House the gear end of a toy's motor unit and carry the whole unit on brick studs.

Datum: output axis at the front face, x rearward. Behind the face sits a ring gear, 17.4 mm in diameter, from x 8.0 to 18.4. It has two 5.7 mm wide keys at the sides from 16.1 on, and the output torque of 25 N mm acts on it. A 7.4 mm output hub comes out in front. The motor, 20.1 mm over 15.1 flats (flats up and down), runs from 18.4 to 43.4.

A rear cover of 21 mm bore starts at x 16. Its two tabs reach 3 mm forward, 5.6 to 7.6 off centre and 7.9 to 9.0 up. A 2 mm screw enters it from below at 45.7.

Studs (4.85 x 1.7, 8 mm grid, six rows of two) carry the unit 12.2 below the axis. Bricks attach 10.2 above. Three standard pins enter the face, 8 mm left, right and below. 100,000 a year.

The studs pull on the unit along its whole length, so nose and base are one ABS moulding: a 16 mm long nose on a base 47.8 mm long and 3.2 high. The cover then only closes the top, sides and back.

The output bore is 7.6 mm, 0.1 clear all round. Behind it a 17.7 mm seat takes the ring. A spigot of 20.8 mm centres the cover, and gaps of 6.1 mm in it hold the ring's keys against turning. Two windows take the cover's tabs, so one screw at the back is enough. Two rails end 0.05 mm under the motor's lower flat.

The pin holes are blind, 7.0 mm deep, and each ends in a wider room where the barb opens. The lowest room is cored from below, which avoids a collapsing core. Pockets between the holes keep the front walls thin, so they don't sink.

Four studs stand on top. Below, two round sockets take the first row, because a common hollow, 2.0 mm deep, would break into the lowest pin hole there.

The model, in build123d:

```python
"""Motor nose. Dark front of the case, in one piece with the base."""

from math import radians, tan
from build123d import *

PITCH = 8
PLATE = 3.2
GAP = 0.2
WIDTH = PITCH - GAP
WALL = 1.5
ROOF = 1.2
STUD_D, STUD_H, STUD_BORE, LEAD = 4.85, 1.7, 3.0, 0.3  # a stud is 0.05 tight between two walls
TUBE_D, TUBE_ROUND, TUBE_BORE, POST_D = 6.5, 6.9, 4.84, 3.2  # a tube across its flats and its round; its bore grips a stud all round, 0.01 tight
SEAT, DRAFT = 2.0, 0.55  # walls stand straight where they grip a stud and lean above it
HOLE_D = 4.9
RECESS_D, RECESS = 6.2, 0.8
GRIP, BARB_ROOM, BARB_SLOT = WIDTH - RECESS, 5.7, 1.0  # a blind pin hole ends in a room in which the barb opens
MOTOR_L, MOTOR_R, MOTOR_AXIS, MOTOR_TOP = 47.8, 11.9, 12.2, 10.2
MOTOR_FLOOR = PLATE - MOTOR_AXIS
NOSE_L, COVER_BORE, OUTPUT_D = 16, 21, 7.4
SEAM_X, SEAM_Z, SEAM_R = 39, -4, 3  # the cover's lower edge
SHOULDER_FOOT, SHOULDER_X, SHOULDER_WINDOW = (11, 4), 10, (13.5, 9.1, 6.6)
COVER_TAB_Y, COVER_TAB_Z, COVER_TAB_L = (5.6, 7.6), (7.9, MOTOR_TOP - ROOF), 3
RING_D = 17.4
RING_X = 8.0
CAN_X = 18.4
CAN_FLATS = 15.1
CAN_L = 25
CAN_CAP = 5
MOTOR_SCREW_X = 45.7
SCREW_HEAD = 3.8
CLEAR_D = 2.3
UP = (Align.CENTER, Align.CENTER, Align.MIN)
ALONG_X = (0, 90, 0)
CUT = Mode.SUBTRACT


def span(studs):
    return studs * PITCH - GAP


def lean(height):
    return height * tan(radians(DRAFT))


def block(x0, x1, y0, y1, z0, z1, mode=Mode.ADD):
    with Locations(((x0 + x1) / 2, (y0 + y1) / 2, (z0 + z1) / 2)):
        Box(abs(x1 - x0), abs(y1 - y0), abs(z1 - z0), mode=mode)


def turned(*corners):
    """A solid of revolution about z through corners (radius, height)."""
    with BuildPart() as solid:
        with BuildSketch(Plane.XZ):
            Polygon(*corners, align=None)
        revolve(axis=Axis.Z)
    return solid.part


def side_view(*corners):
    with BuildSketch(Plane.XZ) as view:
        Polygon(*corners, align=None)
    return view.sketch


def drafted(length, width, height, radius=0):
    with BuildPart() as solid:
        with BuildSketch():
            RectangleRounded(length, width, radius) if radius else Rectangle(length, width)
        extrude(amount=height, taper=DRAFT)
    return solid.part


def stud(bore=0):
    r = STUD_D / 2
    middle = [(bore / 2, STUD_H), (bore / 2, 0)] if bore else [(0, STUD_H), (0, 0)]
    return turned((r, 0), (r, STUD_H - LEAD), (r - LEAD, STUD_H), *middle)


def studs(nx, ny, z, x=0, bore=0):
    with Locations((x, 0, z)), GridLocations(PITCH, PITCH, nx, ny):
        add(stud(bore))


def post(outside, bore, height):
    """The tube or post that stands between the studs under a brick."""
    r, grow = outside / 2, lean(max(height - SEAT, 0))
    flank = [(r, 0), (r, SEAT), (r + grow, height)] if height > PLATE else [(r, 0), (r, height)]
    return turned(*flank, (max(bore / 2 - lean(height), 0), height), (bore / 2, 0))


def tube(height):
    """Its four flats grip the studs round it; between them it is stouter, so that it fills."""
    with BuildPart() as solid:
        add(post(TUBE_ROUND, TUBE_BORE, height))
        with PolarLocations(TUBE_D / 2, 4, 45):
            Box(WALL, TUBE_D, SEAT, align=(Align.MIN, Align.CENTER, Align.MIN), mode=CUT)
    return solid.part


def room(nx, ny, depth, posts=True):
    """The hollow under a brick"""
    length, width = span(nx) - 2 * WALL, span(ny) - 2 * WALL
    with BuildPart() as hollow:
        Box(length, width, depth if depth <= PLATE else SEAT, align=UP)
        if depth > PLATE:
            with Locations((0, 0, SEAT)):
                add(drafted(length, width, depth - SEAT))
        if posts and nx * ny > 1:
            with GridLocations(PITCH, PITCH, max(nx - 1, 1), max(ny - 1, 1)):
                add(tube(depth) if min(nx, ny) > 1 else post(POST_D, 0, depth), mode=CUT)
    return hollow.part


def pin_hole(length=WIDTH, far_recess=True, draft=False):
    """Standard pin hole along z, with the recesses that take a pin's collar and barb."""
    r, big, end = HOLE_D / 2, RECESS_D / 2, length / 2
    near = [(0, end), (big + draft * lean(RECESS), end), (big, end - RECESS), (r + draft * lean(end), end - RECESS)]
    far = [(radius, -z) for radius, z in near[::-1]] if far_recess else [(r, -end), (0, -end)]
    return turned(*near, *[(r, 0)] * draft, *far)


def barb_room(rise):
    """Room behind a blind pin hole that runs along y through the origin; it is cored from rise above"""
    r, corner, slim = BARB_ROOM / 2, BARB_ROOM / 2 * tan(radians(22.5)), lean(rise + BARB_ROOM / 2)
    with BuildPart() as pocket:
        with Locations(Location((0, 0, rise), (180, 0, 0))):
            add(drafted(BARB_ROOM + 2 * slim, BARB_SLOT + 2 * slim, rise + r))
        for sign in (-1, 1):
            extrude(side_view((sign * corner, -r), (sign * BARB_ROOM, -r), (sign * BARB_ROOM, r - corner)), BARB_ROOM, both=True, mode=CUT)
    return pocket.part


MOTOR_HOLES = [(PITCH, 0), (-PITCH, 0), (0, -PITCH)]


def under_cover(more=0):
    """Side view of what lies below the cover's lower edge."""
    with BuildSketch(Plane.XZ) as view:
        Polygon((NOSE_L, MOTOR_FLOOR), (SEAM_X + more, MOTOR_FLOOR), (SEAM_X + more, SEAM_Z + more), (NOSE_L + SEAM_R, SEAM_Z + more),
                (NOSE_L + SEAM_R, SEAM_Z + SEAM_R), (NOSE_L, SEAM_Z + SEAM_R), align=None)
        with Locations((NOSE_L + SEAM_R, SEAM_Z + SEAM_R)):
            Circle(SEAM_R - more, mode=CUT)
    return view.sketch


def shoulders(*corners):
    """Section across the case, through the corners (y, z) of one side and their mirror image."""
    Polygon(*corners, *[(-y, z) for y, z in corners[::-1]], align=None)


def nose_barb_room():
    """Behind the lowest pin hole, cored from below"""
    return Location((GRIP + BARB_SLOT / 2, 0, -PITCH), (180, 0, 90)) * barb_room(MOTOR_AXIS - PITCH)


def nose_relief(depth):
    """Pockets between the rings of the motor's face."""
    cone = lambda r, way: turned((0, 0), (r, 0), (r + way * lean(depth), depth), (0, depth))
    with BuildPart() as pockets:
        add(cone(MOTOR_R - 1.3, -1), rotation=ALONG_X)
        block(0, depth, -MOTOR_R, MOTOR_R, MOTOR_FLOOR, MOTOR_TOP - WALL, Mode.INTERSECT)
        add(cone(OUTPUT_D / 2 + 1.3, 1), rotation=ALONG_X, mode=CUT)
        with Locations(*[(0, y, z) for y, z in MOTOR_HOLES]):
            add(cone(3.9, 1), rotation=ALONG_X, mode=CUT)
    return pockets.part


side, relief, spigot = span(2) / 2, 6.2, COVER_BORE / 2 - 0.1
with BuildPart() as piece:
    with BuildSketch(Plane.YZ):
        Circle(MOTOR_R)
        Rectangle(span(2), 2 * MOTOR_AXIS)
        split(bisect_by=Plane.XZ.offset(-MOTOR_TOP), keep=Keep.TOP)
    extrude(amount=NOSE_L)
    for start, end, corners in ((WALL, SHOULDER_X, ((10.2, 5.6), (9.2, 8.2), (side - 1, 8.8))), (SHOULDER_X, NOSE_L, (SHOULDER_FOOT, (side, MOTOR_TOP)))):
        with BuildSketch(Plane.YZ.offset(start)):
            shoulders(*corners)
        extrude(amount=end - start)
    block(0, MOTOR_L, -side, side, -MOTOR_AXIS, MOTOR_FLOOR)
    with BuildPart():  # trough under the can
        with BuildSketch(Plane.YZ.offset(NOSE_L)):
            Circle(MOTOR_R)
            Circle(spigot, mode=CUT)
        extrude(amount=MOTOR_L - NOSE_L)
        extrude(under_cover(), MOTOR_R + 1, both=True, mode=Mode.INTERSECT)
    with BuildSketch(Plane.YZ.offset(NOSE_L)):  # spigot for the cover
        Circle(spigot)
        Rectangle(COVER_BORE, 12, mode=Mode.INTERSECT)
        Rectangle(COVER_BORE, BARB_ROOM + 2 * GAP, mode=CUT)
    extrude(amount=CAN_X - NOSE_L - 0.1)
    with Locations(Rot(*ALONG_X)):
        bore, seat, floor = OUTPUT_D / 2 + 0.1, RING_D / 2 + 0.15, RING_X - 0.1
        add(turned((0, 0), (bore + LEAD, 0), (bore, LEAD), (bore, floor), (seat, floor), (seat + lean(CAN_X - RING_X), CAN_X), (0, CAN_X)), mode=CUT)
    add(nose_relief(relief), mode=CUT)
    with Locations(*[(GRIP / 2, y, z) for y, z in MOTOR_HOLES]):
        add(pin_hole(GRIP, False), rotation=(0, -90, 0), mode=CUT)
    add(nose_barb_room(), mode=CUT)
    for sign in (-1, 1):
        with Locations((0, sign * PITCH, 0)):  # the side holes' barbs open in the ways of the ring's keys
            add(turned((0, GRIP), (BARB_ROOM / 2, GRIP), (BARB_ROOM / 2 + lean(CAN_X - GRIP), CAN_X), (0, CAN_X)), rotation=ALONG_X, mode=CUT)
        (y0, y1), (z0, z1), (x, y, z) = COVER_TAB_Y, COVER_TAB_Z, SHOULDER_WINDOW
        block(NOSE_L - COVER_TAB_L - GAP, NOSE_L, sign * (y0 - 0.1), sign * (y1 + 0.1), z0 - 0.1, z1 + 0.1, CUT)  # for the cover's tabs
        with Locations((x, sign * y, z)):  # blind
            Box(2.2, 1.8, MOTOR_TOP - z, align=UP, mode=CUT)
        block(NOSE_L, CAN_X + CAN_L - CAN_CAP, sign * 5.1, sign * 6.3, MOTOR_FLOOR, -CAN_FLATS / 2 - 0.05)  # rails under the can's flat
        with Locations((WIDTH / 2, sign * PITCH / 2, -MOTOR_AXIS)):  # the first two studs have sockets beside the pin hole
            r, top = TUBE_BORE / 2, STUD_H + 0.1
            add(turned((0, 0), (r, 0), (r, top - LEAD), (r - LEAD, top), (0, top)), mode=CUT)
    with Locations((MOTOR_L - span(5) / 2, 0, -MOTOR_AXIS)):
        add(room(5, 2, PLATE - ROOF), mode=CUT)
    with Locations(Location((MOTOR_SCREW_X, 0, -MOTOR_AXIS), (180, 0, 0))):
        Hole(CLEAR_D / 2, PLATE)
        block(0, PITCH / 2, -SCREW_HEAD / 2 - 0.1, SCREW_HEAD / 2 + 0.1, -SEAT, 0, CUT)
    studs(2, 2, MOTOR_TOP, x=span(2) / 2, bore=STUD_BORE)

result = piece.part
```
